- Guides the pusher of a two-syringe pump; two parallel rods, 86 mm apart, share the work.
- Datum: the inner face of the left block. The right block's inner face is 179.5 mm away.
- Blocks: each has a reamed 6.00 mm hole, 14 deep. An M4 set screw presses on the rod 7 mm inside each face.
- Pusher: slides on two sintered bronze bushes per rod, bore 6.02, 10 long, centres 15 apart. It may use the whole length between the blocks, and is also pushed by hand.
- Load: one 30 mm syringe pushes with 178 N, 38.7 mm off the drive's axis. Shared by two rods, that bends each with 178 x 38.7 / 2 = 3.4 N m.
- Environment: open to splashes, wiped with 70% ethanol, 5 to 40 °C.
- Quantity: 1200 a year.

Bronze bushes need a smooth, round, rust-free rod. I use 303 stainless, which turns easily and stands ethanol. The ends are turned, and then the whole length is ground.

- **Diameter 5.98 mm:** the blocks' holes are reamed to a plain 6.00, so the clearance comes off the rod. It slips into the blocks with 0.02 mm of play and runs in the bushes with 0.04.
- **Strength:** 3.4 N m on a 5.98 mm round gives at most 3440 / 21 = 164 MPa, which cold-drawn 303 bar carries.
- **Length 203.5 mm:** the rod reaches 12 mm into each block, 5 past the set screw. Another 2 mm stays free at the bottom of each hole, so the blocks can be drawn together without the rod holding them apart.
- **Shape:** one diameter from end to end, so the bushes slide on from either side. Chamfers of 0.5 mm keep the ends from scraping the bronze.

The part in CadQuery (millimetres):

```python
"""Guide rod, along z from its left end; the left block's inner face lies at z = 12."""

import cadquery as cq

BLOCK_END = 134
END_L = 19
HOLDER_L = 69.5
END_X = END_L - BLOCK_END
HOLDER_X = BLOCK_END - HOLDER_L
SPAN = HOLDER_X - END_X
ROD_D = 6
ROD_PLAY = 0.02
ROD_IN = 12

r, length = (ROD_D - ROD_PLAY) / 2, SPAN + 2 * ROD_IN  # f7

result = cq.Workplane("XY").circle(r).extrude(length).faces("<Z or >Z").edges().chamfer(0.5)
```
